Under a spraying drone, a ground-sensing radar of half a kilogram hangs from a 16 mm cross tube, and this part joins the two. Take x along the tube from its middle, and heights from its axis. Two saddles over the tube, at x = -66 and x = 78 mm, each offer two M4 screws, 16 mm either side of the axis. The radar is a 106 mm drum, 146 mm long, lying parallel to the tube with its axis 66 mm below. Its foot faces x = 96 mm and the drum reaches back from there towards negative x. The foot takes two M4 screws, 24 mm either side of its centre, and has a cable gland 17 mm across, 10 mm above centre. Expect spray, mud and landings at three times gravity.

The saddles want a horizontal face and the radar a vertical one, so an angle bent from one strip does the job. It is 4 mm 5052-H32 sheet, blanked and pierced in one stroke, bent once and anodised. The inside radius of the bend is one thickness; handbooks advise about one and a half for this temper at 4 mm, so it needs a trial for cracks.

The flat leaf lies against the underside of the tube, so it ends 12 mm below the axis. The drum's top is at 13 mm, which leaves 1 mm clear; a 5 mm sheet would touch. At three times gravity the radar pulls 15 N about 60 mm from its foot. That is 0.9 N m; beside the gland's hole 46 × 4 mm are left to carry it, at about 7 MPa.

A 20 mm hole clears the gland. The hanging leaf ends in 28 mm radii and the other end has 5 mm corners, so no sharp corner is left to catch a hand.

CAD program (CadQuery, mm):

```python
"""Radar bracket. Its top face lies on z = 0, under the crossbar."""

import cadquery as cq

M4_CLEAR = 4.5
BAR_D = 16
BAR_CLAMPS = (-66, 78)
BAR_BOLT = 16
BRACKET_T = 4
BRACKET_X, BRACKET_W, BRACKET_DROP, LOW_RADAR_DROP = (-78, 96), 66, 92, 66
RADAR_BOLTS = [(-24, 0), (24, 0)]
GLAND_Y = 10

SIDES = (1, -1)

BRACKET_HOLES = [(x, side * BAR_BOLT) for x in BAR_CLAMPS for side in SIDES]
GLAND_HOLE = 20

x0, x1 = BRACKET_X
axis = BAR_D / 2 - LOW_RADAR_DROP

bracket = (
    cq.Workplane("XZ")
    .polyline([
        (x0, 0),
        (x1 + BRACKET_T, 0),
        (x1 + BRACKET_T, -BRACKET_DROP),
        (x1, -BRACKET_DROP),
        (x1, -BRACKET_T),
        (x0, -BRACKET_T),
    ])
    .close()
    .extrude(BRACKET_W / 2, both=True)
)
bracket = bracket.edges(">X and >Z").fillet(2 * BRACKET_T)
bracket = bracket.edges(cq.selectors.NearestToPointSelector((x1, 0, -BRACKET_T))).fillet(BRACKET_T)
bracket = bracket.edges("|X and <Z").fillet(BRACKET_W / 2 - 5)
bracket = bracket.edges("|Z and <X").fillet(5)

bar_holes = cq.Workplane("XY").pushPoints(BRACKET_HOLES).circle(M4_CLEAR / 2).extrude(-BRACKET_T)
radar_holes = (
    cq.Workplane("YZ", origin=(x1, 0, axis))
    .pushPoints(RADAR_BOLTS)
    .circle(M4_CLEAR / 2)
    .extrude(BRACKET_T)
)
gland_hole = (
    cq.Workplane("YZ", origin=(x1, 0, axis + GLAND_Y))
    .circle(GLAND_HOLE / 2)
    .extrude(BRACKET_T)
)

result = bracket.cut(bar_holes).cut(radar_holes).cut(gland_hole)
```
